This moving part lifts a valve's closing pad by 0.25 mm when a coil of 396 ampere-turns pulls it, in oxygen with ozone at up to 3 bar absolute; 1,000 a year. Heights count from its lower face, with the valve shut: there an 8 mm plug with an M3 stem, reaching 5.7 mm in, clamps a flat spring's hub against it; a 316L sleeve narrows from 12.8 to 10.3 mm in diameter at 1.35 mm, and that ledge must stop the lift; a guide spring joins it at 19.35 mm, round a 2.5 mm hole, and the core's pole face lies at 19.8 mm, with a central recess 5 mm in diameter and 0.4 mm deep. Flux enters from a steel ring outside the sleeve, between 2.15 and 10.65 mm; the part may touch the sleeve only at the ledge, and must never reach the core.

The part must carry flux and stand in ozone, so it is turned from ferritic 430 stainless and passivated. A 10 mm body leaves 0.15 mm all round in the sleeve, and the two springs keep it there.

A 12 mm collar, its upper face at 1.1 mm, meets the ledge after 0.25 mm. The body ends at 19 mm, so the pole gap is 0.8 mm shut and still 0.55 mm open; the armature cannot stick to the core. Below the collar, a step 8 mm in diameter and 0.4 mm high clamps the spring's hub and holds the collar clear of its arms.

On top, a 4 mm hub rises 0.35 mm to the guide spring. That is the stroke plus 0.1 mm, so the body never strikes the spring's fixed rim.

The M3 thread is 7 mm deep, and a 2.5 mm hole runs on through the top. It vents the thread, which would otherwise trap gas, and gives access to tack the stem.

The model, in OpenSCAD:

```openscad
// Armature. Its collar stops on the non-magnetic sleeve, short of the core; the through hole vents the thread.

$fn = 96;
eps = 0.01;

EDGE = 0.3;
CORE_DRILL = 2.5;
STROKE = 0.25;
PLUG_D = 8;
GUIDE_HUB = 4;
GUIDE_ROOM = STROKE + 0.1;
ARMATURE_D = 10;
ARMATURE_L = 19;
STOP_D = 12;
STOP_ZS = [0.4, 1.1];
ARMATURE_THREAD = 7;

module boss(d, z0, z1) {
    translate([0, 0, z0])
        cylinder(d = d, h = z1 - z0);
}

difference() {
    union() {
        boss(PLUG_D, 0, STOP_ZS[0]);
        boss(STOP_D, STOP_ZS[0], STOP_ZS[1]);
        boss(ARMATURE_D, STOP_ZS[1], ARMATURE_L - EDGE);
        translate([0, 0, ARMATURE_L - EDGE])
            cylinder(d1 = ARMATURE_D, d2 = ARMATURE_D - 2 * EDGE, h = EDGE);
        boss(GUIDE_HUB, ARMATURE_L, ARMATURE_L + GUIDE_ROOM);
    }
    boss(CORE_DRILL, -eps, ARMATURE_L + GUIDE_ROOM + eps);
    boss(3, -eps, ARMATURE_THREAD);
}
```
